Please design the insulating wall of a sealed 1300 V power switch. It keeps the anode end apart from the cathode end and the gate, and must be gas-tight.

Heights are from the anode face. Below, a copper sheet at anode potential meets it at 4 mm, flat from 36 to 43 mm across. Above, a copper flange at cathode potential meets it at 16 mm, with a 38.4 mm hole and a flat out to 44 mm. A metal gate tube, 2.8 mm in diameter, passes radially through the wall at 13.2 mm. All three joints are brazed, the tube's with a ring of filler laid round it from outside. A rubber ring of 37.2 mm drops in from above.

Outside, from anode to gate or cathode, we need 12 mm over the surface and 7 mm through air. Stay within 55 mm across. Service is −50 to 125 °C in damp, dusty air. We need 20,000 a year.

Only 7.75 mm of plain wall lies between the gate tube's hole and the anode sheet, against the 12 mm asked.

The part is alumina, which insulates and stands brazing. It is pressed isostatically, cut to shape before firing, then ground on the ends, metallised at the three joints and glazed. The wall runs from 38 to 43 mm across, so the rubber ring has 0.4 mm a side and each end gives a 2.5 mm land.

Three ribs, 46.6, 49 and 45.4 mm across from the bottom up, lengthen the surface. From tube to anode sheet it is over 14 mm, and 8.6 mm through air. The tube passes 0.6 mm from the middle rib, so tracking across damp dust there has to be tested. Full-round edges and 0.5 mm root radii suit green turning and a brittle part.

The gate hole is 2.9 mm, a braze gap of 0.05 mm a side. A flat, 0.2 mm deep in the wall and cut through the top rib, seats the filler ring.

The model, in build123d:

```python
"""Insulator."""

from build123d import *

HEIGHT = 21
RIM_D = 55
BORE_D = 38
WALL_D = 43
CERAMIC_LOW, CERAMIC_TOP = 4, 16
RIB_DS = (46.6, 49, 45.4)
RIB_Z, RIB_PITCH, RIB_T, ROOT_R = 6.7, 3.7, 2.5, 0.5
SPOT_W, SPOT_DEPTH = 4, 0.2  # the flat that the gate tube's braze ring lies on
GATE_Z = 13.2
TUBE_D = 2.8
TUBE_SEAT_D = TUBE_D + 0.1
UP = (Align.CENTER, Align.CENTER, Align.MIN)
stock = 0

low, top = CERAMIC_LOW - stock, CERAMIC_TOP + stock
with BuildPart() as part:
    with BuildSketch(Plane.XZ):
        for k, d in enumerate(RIB_DS):
            with Locations((0, RIB_Z + k * RIB_PITCH)):
                SlotOverall(d, RIB_T)
        with Locations((0, low)):
            Rectangle(WALL_D, top - low, align=(Align.CENTER, Align.MIN))
        with Locations((BORE_D / 2, 0)):
            Rectangle(RIM_D, 2 * HEIGHT, align=(Align.MIN, Align.CENTER), mode=Mode.INTERSECT)
    revolve(axis=Axis.Z)
    on_wall = part.edges().filter_by(GeomType.CIRCLE).filter_by(lambda e: abs(e.radius - WALL_D / 2) < 0.01)
    fillet(on_wall.sort_by(Axis.Z)[1:-1], ROOT_R)
    with Locations(Location((0, 0, GATE_Z), (0, -90, 0))):
        Cylinder(TUBE_SEAT_D / 2, RIM_D, align=UP, mode=Mode.SUBTRACT)
    with BuildSketch(Plane.YZ.offset(SPOT_DEPTH - WALL_D / 2)):
        SlotCenterPoint((0, top), (0, GATE_Z), SPOT_W)
    extrude(amount=-RIM_D, mode=Mode.SUBTRACT)

result = part.part
```
